This arm carries one motor of an eight-rotor camera drone. With x measured outward from the craft's centre, two plates 10 mm apart clamp it out to x = 97.5. Seats stop its end at x = 54 and enter its sides at x = 62 with 3.8 mm pegs. The motor's axis is at x = 500, and two M3 screws 12.5 mm either side of it come up through the arm. Three 2.2 mm leads enter the left side through a bush at x = 459, whose tongues span 19.7 × 7.5 mm, and run inside to the hub. A 7.5 mm square plug under the motor and, on four arms, a 7.5 mm square liner go inside too. Leg clamps with 10.3 mm wide slots grip the outside. Thrust is 14 N, and a hard landing, shared with the liner, puts about 20 N m into the arm at the plates' edge. We build 800 a year.

Plates, clamps and inserts all want flats, and the leads want an empty bore, so I use 10 × 10 × 1 mm square tube in 6061-T6. Its 8 mm bore leaves the inserts 0.5 mm for epoxy. The section modulus is 98 mm³: a landing of 20 N m gives about 204 MPa against a yield of 240, and 14 N of thrust over 402 mm only 57 MPa. No hole lies near the plates' edge, where the bending peaks.

The tube is sawn 470 mm long, ending 24 mm beyond the motor's axis, then drilled and slotted on the mill and anodised. The 4 mm peg holes sit at x = 62, well inside the clamped length. The lead slot, 20 × 7.8 mm with 1.6 mm corners, goes through the left wall only. It takes nearly that whole wall, which is harmless there, because thrust has a lever of only about 50 mm.

The model, in CadQuery:

```python
"""Arm."""

import cadquery as cq

M3_HOLE = 3.4
TUBE, TUBE_WALL = 10, 1
ARM_ROOT, ARM_LENGTH = 54, 470
ARM_BOLTS = (62, 88)
PEG_HOLE = 4
MOTOR_R = 500
LEAD_SLOT_R, LEAD_SLOT = 459, (20, 7.8)
LEAD_SLOT_CORNER = 1.6
MOTOR_HOLES = (25, 19)  # along and across the arm
SIDES = (1, -1)

arm = (
    cq.Workplane("YZ", origin=(ARM_ROOT, 0, 0))
    .rect(TUBE, TUBE)
    .rect(TUBE - 2 * TUBE_WALL, TUBE - 2 * TUBE_WALL)
    .extrude(ARM_LENGTH)
)
arm = arm.cut(
    cq.Workplane("XY")
    .pushPoints([(MOTOR_R + side * MOTOR_HOLES[0] / 2, 0) for side in SIDES])
    .circle(M3_HOLE / 2)
    .extrude(TUBE, both=True)
)
arm = arm.cut(  # for the pegs of its seats
    cq.Workplane("XZ", origin=(ARM_BOLTS[0], 0, 0))
    .circle(PEG_HOLE / 2)
    .extrude(TUBE, both=True)
)
lead_slot = cq.Sketch().rect(*LEAD_SLOT).vertices().fillet(LEAD_SLOT_CORNER)
arm = arm.cut(  # the motor's leads enter here
    cq.Workplane("XZ", origin=(LEAD_SLOT_R, 0, 0))
    .placeSketch(lead_slot)
    .extrude(-TUBE)
)

result = arm
```
